A gear wheel sits on the end of a 15 mm shaft in a gear motor, and an M6 screw in the shaft's end must pull its hub hard against a bearing. We need the part that carries the screw's pull to the hub.

Datum is the hub's end face. The hub is 28 mm across. Its bore is chamfered to 16.6 mm at the mouth, and its 5 mm keyway reaches 9.8 mm from the axis. The shaft ends 0.5 mm below the face and is tapped 12.5 mm deep, but its 60° centre, 7.5 mm wide at the mouth, takes away the first 1.3 mm of thread. The screw is 16 mm long under its head and has a spring washer 11.8 mm across and 1.6 mm thick when flat.

Besides the tightening force, gear thrust pulls on the screw with up to 1,100 N in one direction of rotation. The shaft turns at about 410 rpm in oil. 3,000 a year.

The screw's spring washer is 11.8 mm across and would drop into the hub's 16.6 mm mouth, so a stiff disc has to bridge it. This one is C45, parted from bar, with both faces ground parallel so that the hub is pulled up square.

It is 24 mm across. That covers the keyway, whose corners lie 10.1 mm from the axis, and stays inside the 28 mm hub. It seats on a band 3.7 mm wide, about 228 mm² without the keyway, where the gear thrust adds 1,100/228 = 5 MPa.

At 3 mm thick it leaves 16 - 3 - 1.6 - 0.5 = 10.9 mm of screw in the shaft, and 10.9 - 1.3 = 9.6 mm of that in the thread. Below 1.4 mm the screw would reach the end of the thread before it clamped. The hole is 6.6 mm, a normal clearance for M6.

The model, in CadQuery:

```python
"""End washer."""

import cadquery as cq

CLEARANCE = {3: 3.4, 4: 4.5, 5: 5.5, 6: 6.6, 8: 9}
END_WASHER = (CLEARANCE[6], 24, 3)


def ring(inside, outside, length):
    return cq.Workplane("XY").circle(outside / 2).circle(inside / 2).extrude(length)


result = ring(*END_WASHER)
```
